- Job: ties together the two long side rails of a camera gantry's top frame, between its two camera rails.
- The side rails are 75 mm square tube, 2,000 mm long, parallel, with 890 mm between their inner faces.
- Measured from one end of the side rails, this tie is centred at 1,178 mm. The camera rails are at 540 and 1,526 mm.
- The top and bottom faces of the frame should be flush, so that cables can be clipped below.
- Load: its own weight and the side rails' tendency to bow. No camera hangs here.
- Indoor use. The frame is welded and coated as one piece; 100 a year.

Without this tie the side rails run free for 986 mm between the camera rails. It divides that length into 638 and 348 mm.

I use 75 mm square tube in S235, so its faces lie flush with its neighbours. Its upright walls meet the flat sides of the side rails. Its top and bottom walls meet their rounded edges, of 6 mm radius, which leave a groove up to 6 mm wide; the weld fills it flush. Two square saw cuts, 890 mm apart, are the whole job: no mitre and no holes. The welds close both ends.

A 3 mm wall is enough, since nothing is screwed into this rail. Its section has a second moment of about 716,000 mm⁴, and under its own weight it sags by less than 0.01 mm. A thicker wall would only add mass overhead: 6 mm would nearly double its 6 kg. It is powder coated with the frame.

The model, in FreeCAD:

```python
"""Middle rail, drawn upright: z runs along it, from the inner face of one side rail (z = 0) to the other's. In the frame it lies level."""

import FreeCAD as App
import Part
from FreeCAD import Vector

BEAM_W = 75
BEAM_WALL = 3
GANTRY_W = 1040


def rounded_bar(w, h, r, length):
    bar = Part.makeBox(w, h, length, Vector(-w / 2, -h / 2, 0))
    corners = [e for e in bar.Edges if abs(e.CenterOfMass.z - length / 2) < 0.001]
    return bar.makeFillet(r, corners)


def box_tube(w, h, wall, length):
    outer = rounded_bar(w, h, 2 * wall, length)
    inner = rounded_bar(w - 2 * wall, h - 2 * wall, wall, length)
    return outer.cut(inner)


length = GANTRY_W - 2 * BEAM_W

result = box_tube(BEAM_W, BEAM_W, BEAM_WALL, length)
Part.show(result)
```
